Along each upper edge of a robot's cabinet runs a member that carries the arm's cross bearers. Lengths are from its middle, forward negative.
- Length between end members: 917 mm. Posts under it at ±395 mm.
- Bearers 40 mm square meet the inner face at −327, −157 and 230 mm. In a stop the first two bring 1.1 kN, one up and one down, plus 0.15 kN of weight each.
- The deck lies on top, with M4 screws on the centre line at −410, 0 and 410 mm.
- A side panel lies flat outside without visible screws. On its back are M5 studs 50 mm long, each on a 20 mm disc 1.2 mm thick, at −370, 60 and 370 mm and mid-height. Their nuts are tightened from inside the cabinet. A steel spacer tube on each stud, 10 mm outside, 6 mm inside and 35.8 mm long, reaches from the disc to the member's inner wall.
- The same piece, turned half round, serves the other side.
- 40 a year.

Worst is the rear arm bearer pressing down while the front one lifts. Taken as resting on its posts, the rail then sees about 160 N m at −157 mm. A 40 × 40 × 3 mm tube (4.9 cm³) bears that at 33 MPa, well within S235, and it is only sawn, drilled and welded.

The studs cross the whole tube. In the outer wall each has a 23 mm hole that swallows its 20 mm disc, so the panel touches the rail all over. In the inner wall a 7 mm hole passes the M5 thread but stops the 10 mm spacer. The nut clamps the wall against the spacer and disc, and so doesn't dish the panel into the 23 mm hole. Both holes are at mid-height, where bending stress is lowest.

Three 6.1 mm holes in the top wall take rivet nuts for the deck, countersunk so that they lie flush.

The part in FreeCAD (millimetres):

```python
"""Top side rail."""

import FreeCAD as App
import Part
from FreeCAD import Vector

LENGTH = 1000
SKIN = 1.5
DECK_SCREW_Y = (-410, 0, 410)
TUBE, TUBE_WALL, TUBE_R = 40, 3, 4  # square tube of both frames
FRAME_Y = LENGTH / 2 - SKIN - TUBE / 2
SIDE_RAIL = 2 * FRAME_Y - TUBE
SIDE_STUD_Y = (-370, 60, 370)
STUD_HEAD = 20
STUD_HOLE = 7
RIVET_NUT = (6.9, 8.7, 4.5, 8.1)
RIVET_HOLE = 6.1


def drill(d, depth, at, way):
    """A hole down from a place whose outward direction is way."""
    return Part.makeCylinder(d / 2, depth, at, -way)


def rivet_hole(depth, at, way):
    sink = Part.makeCone(RIVET_NUT[0] / 2, RIVET_HOLE / 2, (RIVET_NUT[0] - RIVET_HOLE) / 2, at, -way)
    return [drill(RIVET_HOLE, depth, at, way), sink]


def on_wall(x, wall):
    """A place on a frame tube that lies along x, and its outward direction. wall: "+y", "-y", "+z" or "-z"."""
    way = Vector(0, wall[1] == "y", wall[1] == "z") * int(wall[0] + "1")
    return Vector(x, 0, 0) + way * (TUBE / 2), way


def rounded_bar(length, size, radius):
    """A square bar along x, centred on the origin, with rounded long edges."""
    bar = Part.makeBox(length, size, size, Vector(-length / 2, -size / 2, -size / 2))
    return bar.makeFillet(radius, [e for e in bar.Edges if e.BoundBox.XLength > length / 2])


def stud_holes(xs):
    return [(x, wall, d) for x in xs for wall, d in (("+y", STUD_HOLE), ("-y", STUD_HEAD + 3))]


length = SIDE_RAIL
holes = stud_holes(SIDE_STUD_Y)
nuts = [on_wall(y, "+z") for y in DECK_SCREW_Y]

tube = rounded_bar(length, TUBE, TUBE_R)
tube = tube.cut(rounded_bar(length, TUBE - 2 * TUBE_WALL, TUBE_R - TUBE_WALL))
for x, wall, d in holes:
    at, way = on_wall(x, wall)
    tube = tube.cut(drill(d, TUBE_WALL, at, way))
for at, way in nuts:
    for tool in rivet_hole(TUBE_WALL, at, way):
        tube = tube.cut(tool)

result = tube
Part.show(result)
```
